Four chest keys of a toy: play/pause on top, previous left, next right, chat below. They surround a separate round key.

Datum: centre of the key field on the circuit board's front face, z toward the child. Tactile switches stand 10 from the centre, plunger tops at z 5. They click with 1 N at 0.3 and must not travel beyond 0.6. The chest's outer face is at about z 13.5, curving back sideways and toward the top, to about z 11.5 at the upper edge of the top window. Its windows run from radius 6.65 to 13.45, with 1.7 webs on the diagonals. Behind each web a rib of the chest, 1.2 thick, stands between the keys from radius 9.5 to 14.5 and down to z 5.2. In the upper right gap the round key has a lug 1.4 wide, out to radius 8.9, which your keys keep from turning.

Three posts at radius 21.8, right, top and left, have shoulders at z 3.8 and pins about 1.9 thick pointing at the board. Toward the corners, screw bosses limit you to radius 23.5. A microphone boot, 8.2 across, stands 17.9 below the centre.

The whole press must stay near 1.2 N, or the toy tips; children will also press far harder. 50,000 sets a year.

One ABS moulding replaces four loose keys and their springs. A frame 2.5 wide and 1.2 thick hangs on the posts. Its three eyelets reach to 0.1 from the board, so the board holds it in place. The frame is open at the bottom for the microphone boot.

Each key hangs on an arm 2.4 wide and 0.9 thick. Arm and frame twist together and add an estimated 0.2 N to the switch's 1 N at mid-key. Next to the arm a press takes about twice as much, which on the top key tips the toy. A rib inside the key meets the plunger. Two legs beside the switch stop 0.5 short of the board. The key swings on its arm, so the far leg lands when the switch has moved about 0.34. That is barely past the click, so it needs a trial.

The keys clear their windows by 0.25 at the outer edge and by 0.45 at the ends and the inner edge. They stand 0.8 proud, to be found by touch. They are hollow, with 1 mm sides and a 1.6 face that follows the chest. The tool sinks the symbols by 0.4.

The wider gaps are for the tilt. A full press tilts a key by 1.7°, and its face, some 8 above the arm, moves 0.23 away from the arm. With 0.25 all round, that would leave 0.02, less than the eyelets' play of 0.1 on their pins, and the keys would rub. The 0.45 leaves 0.22 at full press. The round key's lug has about 0.4 on each side, so that key can turn by about 3° either way.

The part in build123d (millimetres):

```python
"""Key ring. Four arc keys, each on a springy arm. The frame stands on three pegs and is backed by the board.

The board's front face is at z = 18.2 here, and x points to the child's upper right, at 45 degrees, so that the webs lie along x and y.
"""

import math
from functools import cache
from build123d import *

SIDES = (1, -1)
DRAFT = 0.6
SEAM_Z, SEAM_A, SEAM_B = 7, 38, 29.3
TORSO = [(3, 35.6, 27.3), (SEAM_Z, SEAM_A, SEAM_B), (14, 40.7, 31.4), (24, 41.8, 32.2), (35, 41.4, 31.4), (46, 40.3, 29.3), (57, 39.3, 25.8), (64, 38.7, 23)]
LIP_PLAY = 0.1
KEY_Z = 31
KEY_R = 13.2
# Inner edge and ends clear the windows by 0.45, as a full press moves a key's face 0.23 toward them
KEY_INNER_R = 7.1
KEY_WEB = 2.6
KEY_PROUD = 0.8
SYMBOL_DEPTH = 0.4
KEY_PITCH, KEY_TURN, KEY_WALL, KEY_FACE = 10, 45, 1.0, 1.6
ARM_ROOT, ARM_W, ARM_T, ARM_OFF = 18.5, 2.4, 0.9, 3
RING_R, RING_T, RING_LIFT = (19.5, 22), 1.2, 2.6
PEG_R = 21.8
PEG = 2
PEG_ANGLES = (0, 90, 180)
SWITCH_H = 5
STROKE = 0.5
KEY_LEG = 1.5
ARC_LEG = (2, 12.1)
MAIN_Y = -18.2
SWITCHES = {"centre": (0, 0), "top": (0, KEY_PITCH), "left": (-KEY_PITCH, 0), "bottom": (0, -KEY_PITCH), "right": (KEY_PITCH, 0)}
KEY_BACK = SWITCH_H - MAIN_Y


def tan(degrees):
    return math.tan(math.radians(degrees))


def polar(r, degrees):
    return r * math.cos(math.radians(degrees)), r * math.sin(math.radians(degrees))


@cache
def torso(inset=0.0):
    with BuildPart() as barrel:
        for k, (z, a, b) in enumerate(TORSO):
            low, high = TORSO[max(k - 1, 0)], TORSO[min(k + 1, len(TORSO) - 1)]
            da, db = (inset * math.hypot(1, (high[i] - low[i]) / (high[0] - low[0])) for i in (1, 2))
            with BuildSketch(Plane.XY.offset(z)):
                Ellipse(b - db, a - da, rotation=90)
        loft()
        split(bisect_by=Plane.XZ)
    return barrel.solid()


def key_outline(inset=0.0):
    """The arc key between the +x and +y webs."""
    with BuildSketch() as key:
        Circle(KEY_R - inset)
        Circle(KEY_INNER_R + inset, mode=Mode.SUBTRACT)
        with Locations((KEY_WEB / 2 + inset, KEY_WEB / 2 + inset)):
            Rectangle(KEY_R, KEY_R, align=Align.MIN, mode=Mode.INTERSECT)
        fillet(key.vertices(), max(0.8 - inset, 0.3))
    return key.face()


KEYS = Location(Plane.XZ) * Location((0, KEY_Z, 0), (0, 0, KEY_TURN))


def chest(inset):
    """The torso as the keys see it."""
    return KEYS.inverse() * torso(inset)


def engraving(symbols):
    """Upright symbols, sunk into the faces of the keys."""
    with BuildPart() as cut:
        with BuildSketch(Plane.XY.offset(KEY_BACK)):
            add(symbols.rotate(Axis.Z, -KEY_TURN))
        extrude(amount=12)
        add(chest(SYMBOL_DEPTH - KEY_PROUD), mode=Mode.SUBTRACT)
    return cut.part


def key_prisms(inset):
    """The four arc keys from their backs forward: true to size at the chest, wider at the back."""
    length = 12
    key = Solid.make_loft([Pos(0, 0, KEY_BACK + h) * key_outline(inset + (h - 8) * tan(2 * DRAFT)).outer_wire() for h in (0, length)], ruled=True)
    return [key.rotate(Axis.Z, 90 * k) for k in range(4)]


def key_legs(spots, top):
    """The legs that end a key's stroke on the board, up to that height"""
    length = top + MAIN_Y - STROKE
    return [Solid.make_cone(KEY_LEG / 2, KEY_LEG / 2 + length * tan(DRAFT), length, Plane((x, y, STROKE - MAIN_Y))) for x, y in spots]


ARC_LEGS = [polar(math.hypot(*ARC_LEG), 90 * k + s * math.degrees(math.atan2(*ARC_LEG))) for k in range(4) for s in SIDES]

with BuildSketch() as symbols:
    for name, way in (("left", 180), ("right", 0)):
        with Locations(SWITCHES[name]), GridLocations(0, 3.4, 1, 2):
            RegularPolygon(1.6, 3, rotation=way)
    with Locations(SWITCHES["top"]):
        with Locations((-1.5, 0)):
            RegularPolygon(1.7, 3)
        with Locations((1.5, 0)), GridLocations(1.3, 0, 2, 1):
            Rectangle(0.6, 3)
    with Locations(SWITCHES["bottom"]):
        for spot, r in (((-1.3, 0.3), 1.6), ((1.9, -0.4), 1.2)):
            with Locations(spot):
                Circle(r)
                Circle(r - 0.6, mode=Mode.SUBTRACT)
with BuildPart() as pockets:
    add(key_prisms(KEY_WALL))
    add(chest(KEY_FACE - KEY_PROUD), mode=Mode.INTERSECT)
    # a rib across each pocket presses the switch
    with PolarLocations(KEY_PITCH, 4, 45), Locations((0, 0, KEY_BACK - 1)):
        Wedge(10, 14, 1, 0, -0.15, 10, 1.15, rotation=(90, 0, 0), align=(Align.CENTER, Align.MIN, Align.CENTER), mode=Mode.SUBTRACT)
    add(key_legs(ARC_LEGS, KEY_BACK + 12), mode=Mode.SUBTRACT)
with BuildPart() as ring:
    add(key_prisms(0))
    # The chest is set 0.2 lower here, which moves the faces by 0.05 at most. Else the bottom key's inner edge grazes the chest's section at height 24, where the fillet fails
    add(chest(-KEY_PROUD).moved(Pos(*polar(-0.2, KEY_TURN), 0)), mode=Mode.INTERSECT)
    fillet(ring.edges().filter_by(lambda e: e.bounding_box().min.Z > KEY_BACK + 2), 0.4)
    add(pockets, mode=Mode.SUBTRACT)
    add(engraving(symbols.sketch), mode=Mode.SUBTRACT)
    # legs, arms and frame
    add(key_legs(ARC_LEGS, KEY_BACK))
    frame_z = RING_LIFT - MAIN_Y
    with BuildSketch(Plane.XY.offset(KEY_BACK)), PolarLocations(0, 4), Locations((KEY_R - KEY_WALL, ARM_OFF)):
        Rectangle(ARM_ROOT - KEY_R + KEY_WALL + 1, ARM_W, align=(Align.MIN, Align.CENTER))
    extrude(amount=ARM_T)
    with BuildSketch(Plane.XY.offset(frame_z)), PolarLocations(0, 4), Locations((ARM_ROOT, ARM_OFF)):
        Rectangle(2.2, ARM_W + 0.8, align=(Align.MIN, Align.CENTER))
    extrude(amount=KEY_BACK + ARM_T - frame_z, taper=1)
    with BuildSketch(Plane.XY.offset(frame_z)):
        Circle(RING_R[1])
        Circle(RING_R[0], mode=Mode.SUBTRACT)
        Polygon((0, 0), polar(50, 196), polar(50, 270), align=None, mode=Mode.SUBTRACT)
    extrude(amount=RING_T)
    eyes = [polar(PEG_R, a - KEY_TURN) for a in PEG_ANGLES]
    with BuildSketch(Plane.XY.offset(frame_z + RING_T)), Locations(eyes):
        Circle(PEG / 2 + 1.25)
    extrude(amount=LIP_PLAY - RING_T - RING_LIFT, taper=1)
    with Locations([(*eye, frame_z) for eye in eyes]):
        Cone(PEG / 2 + 0.15, PEG / 2, 8, mode=Mode.SUBTRACT)

result = ring.part
```
